Design the covering for the lid of a wooden game case. It should hide the frame outside and inside, and it gets handled and knocked.

The frame is 508 x 358 mm and 30.5 mm high, with 13 mm walls and edges rounded by 1 mm; its upright corners are chamfered by 0.6 mm instead. Its 3 mm floor is flush underneath. The other half's covered rim meets this one in a plane 1 mm above the wood; call that the rim plane.

Fittings are screwed through the covering. From the middle of each long side, seen from outside, and down from the rim plane:
- front: 2.2 mm screws at 152.5 and 167.5 mm either side, 14 mm down
- rear: 2.5 mm screws at 135 and 157 mm either side, 10 mm down; 2.2 mm screws 178 mm left and 194 mm right, 24 mm down

Metal guards cover 22 mm each way from the four bottom corners, but are open at the very tip, for 1 mm each way from the covered corner. Each has a 1.5 mm nail in both upright faces, 11.5 mm from the covered corner's edges. We build 300 lids a year.

One piece of 1 mm leather can cover everything, and its thickness brings the rim to the required plane. It is cut flat, glued under the floor, folded up the walls, over the rim and down inside to the floor. Folds have a 2 mm outer radius over the frame's 1 mm edges.

The corners need the most thought. A seam right on an upright corner would take every knock, so the long sides have tabs that go round and end 8 mm along the short sides. On the rim the flaps meet in mitres. At the bottom corners, where three folds would bunch up, the leather is cut away by 2 mm, and the guards hide the opening except at their tips. There a speck of bare wood, 1 to 2 mm across, would show, so the wood in the four openings gets a dab of leather edge paint in the leather's colour, after the leather is glued on and before the guards are nailed over it. The paint colours the leather's cut edges there too.

The screw holes are 3.4 mm, so that the threads turn without dragging the leather round. The nail holes are 1.6 mm. All are cut in the flat sheet, which saves marking out on the finished lid.

The model, in CadQuery:

```python
"""Lid skin, rim up and front toward -Y. Z = 0 is its underside; the rim plane is at Z = 32.5."""

import cadquery as cq

LENGTH, WIDTH, DEPTH, WALL = 510, 360, 32.5, 15
SKIN = 1
SEAM = 0.2  # gap of the seams in the leather
FOLD = 2 * SKIN  # outer radius of a fold
CORNER_TAB = 8
WALL_T, WALL_H = WALL - 2 * SKIN, DEPTH - 2 * SKIN  # wooden core
FLOOR_T = 3
FLOOR_TOP = SKIN + FLOOR_T
GUARD_PIN = 11.5
NAIL_HOLE = 1.6
SKIN_HOLE = 3.4  # for the screws
HINGE_X = 146
HINGE_SCREWS = [(-11, -10), (11, -10)]
HINGE_PILOT = 1.7
FOOT_SPOTS = [(-178, -24), (194, -24)]  # on the rear wall
LATCH_X = 160
PLATE_SCREWS = [(-7.5, 14), (7.5, 14)]
SCREW_PILOT = 1.5
LID_PILOTS = {SCREW_PILOT: [(side * LATCH_X + x, -y) for side in (-1, 1) for x, y in PLATE_SCREWS]}
REAR_PILOTS = {HINGE_PILOT: [(side * HINGE_X + x, y) for side in (-1, 1) for x, y in HINGE_SCREWS], SCREW_PILOT: FOOT_SPOTS}
GUARD_SPOTS = {side: [(way * (side / 2 - GUARD_PIN), GUARD_PIN - DEPTH) for way in (-1, 1)] for side in (LENGTH, WIDTH)}
SIDES = [(0, LENGTH, WIDTH), (90, WIDTH, LENGTH), (180, LENGTH, WIDTH), (270, WIDTH, LENGTH)]


def flap(length, holes):
    """One side of a skin: up the wall, over the rim and down inside, mitred at both ends. Y runs in from the outer face."""
    half = length / 2 - SEAM
    mitre = [(half - SKIN, 0), (half - SKIN, SKIN), (half - WALL + FOLD, WALL - FOLD), (half - WALL, WALL - SKIN), (half - WALL, WALL)]
    middle = cq.Workplane(origin=(0, WALL / 2, DEPTH / 2))
    core = middle.box(2 * half, WALL_T, WALL_H).edges("|X").fillet(SKIN)
    floor = cq.Workplane(origin=(0, FOLD, 0)).box(2 * half, WALL, FLOOR_TOP, centered=(True, False, False))
    outline = cq.Workplane().polyline(mitre + [(-x, y) for x, y in reversed(mitre)]).close().extrude(DEPTH)
    part = middle.box(2 * half, WALL, DEPTH).edges("|X").fillet(FOLD).cut(core).cut(floor).intersect(outline)

    # relief under the corner guards; the wood that it bares is edge-painted to match, as the guards are open at their tips
    part = part.cut(cq.Workplane().rarray(2 * half, 1, 2, 1).box(2 * FOLD, 2 * FOLD, 2 * FOLD))
    part = part.cut(
        cq.Workplane(origin=(0, 0, DEPTH / 2))
        .rarray(length, 1, 2, 1)
        .box(2 * (FOLD if length == LENGTH else CORNER_TAB + SEAM), 2 * SKIN, DEPTH - 2 * FOLD)
    )

    if length == LENGTH:  # tabs go round the corners and meet the short flaps
        height = DEPTH - 2 * (FOLD + SEAM)
        inside = (
            cq.Workplane(origin=(0, SKIN, DEPTH / 2))
            .box(length - 2 * SKIN, CORNER_TAB - SKIN, height, centered=(True, False, True))
            .edges("|Z and <Y")
            .fillet(SKIN)
        )
        tabs = (
            cq.Workplane(origin=(0, 0, DEPTH / 2))
            .box(length, CORNER_TAB, height, centered=(True, False, True))
            .edges("|Z and <Y")
            .fillet(FOLD)
            .cut(inside)
        )
        part = part.union(tabs)

    for x, y, d in holes:
        part = part.cut(cq.Workplane("XZ").center(x, DEPTH + y).circle(d / 2).extrude(-SKIN))
    return part


def flap_holes(front):
    """The holes in each side of a skin: x, height above the rim, size."""
    return [[(*spot, NAIL_HOLE) for spot in GUARD_SPOTS[along]] + [(*spot, SKIN_HOLE) for spots in pilots.values() for spot in spots]
            for (_, along, _), pilots in zip(SIDES, (front, {}, REAR_PILOTS, {}))]


front = LID_PILOTS

result = cq.Workplane().box(LENGTH - 2 * FOLD, WIDTH - 2 * FOLD, SKIN, centered=(True, True, False))
for (turn, along, across), holes in zip(SIDES, flap_holes(front)):
    result = result.union(flap(along, holes).translate((0, -across / 2, 0)).rotate((0, 0, 0), (0, 0, 1), turn))
```
